Two belt pulleys in a robot's forearm are open at the front. One part, the same for both, must keep the belt from walking off and hold the pulley on its shaft.

Take the pulley's front face as datum. The 19 mm shaft ends 1 mm behind it and has an M6 thread; an M6 × 16 socket screw is to be used. The pulleys measure 67.4 and 75.0 mm over their teeth, and the back of the belt runs 2.4 mm outside that. The belt's edge is 1 mm behind the face. A cover leaves 18 mm in front and 95 mm of radius.

Torque goes through a key, so the part sees only the screw's clamping and the belt's light side push, at up to 3,000 rpm in a dry room. Yearly need: 600.

This can be a plain disc. On the larger pulley the belt's back runs at 75.0 + 2 × 2.4 = 79.8 mm, so a disc of 84 mm stands 2.1 mm above it, and more on the smaller one. One size therefore serves both.

It is 4 mm thick. With the 1 mm gap to the shaft's end, the M6 × 16 screw keeps 16 − 4 − 1 = 11 mm in the thread, and the gap makes sure that the disc presses on the pulley.

A single 6.6 mm hole in the middle takes the screw. Nothing needs a turned fit, so the disc is laser-cut from S235 sheet. Tumbling takes the burr off the edge that the belt may touch, and zinc plating keeps rust away.

CAD program (build123d, mm):

```python
"""Pulley cheek."""

from build123d import *

CLEAR = {3: 3.4, 4: 4.5, 5: 5.5, 6: 6.6, 8: 9, 10: 11, 12: 13.5, 16: 17.5}
PULLEY_FLANGE_R = 42
LID_T = 4
FOOT_END = (Align.CENTER, Align.CENTER, Align.MIN)
CUT = Mode.SUBTRACT
HOME = Location()


def rounds(places, d, z0, z1, mode=Mode.ADD):
    with Locations(*[at * Pos(0, 0, min(z0, z1)) for at in (places if isinstance(places, list) else [places])]):
        Cylinder(d / 2, abs(z1 - z0), align=FOOT_END, mode=mode)


with BuildPart() as part:
    rounds(HOME, 2 * PULLEY_FLANGE_R, 0, LID_T)
    rounds(HOME, CLEAR[6], 0, LID_T, CUT)

result = part.part
```
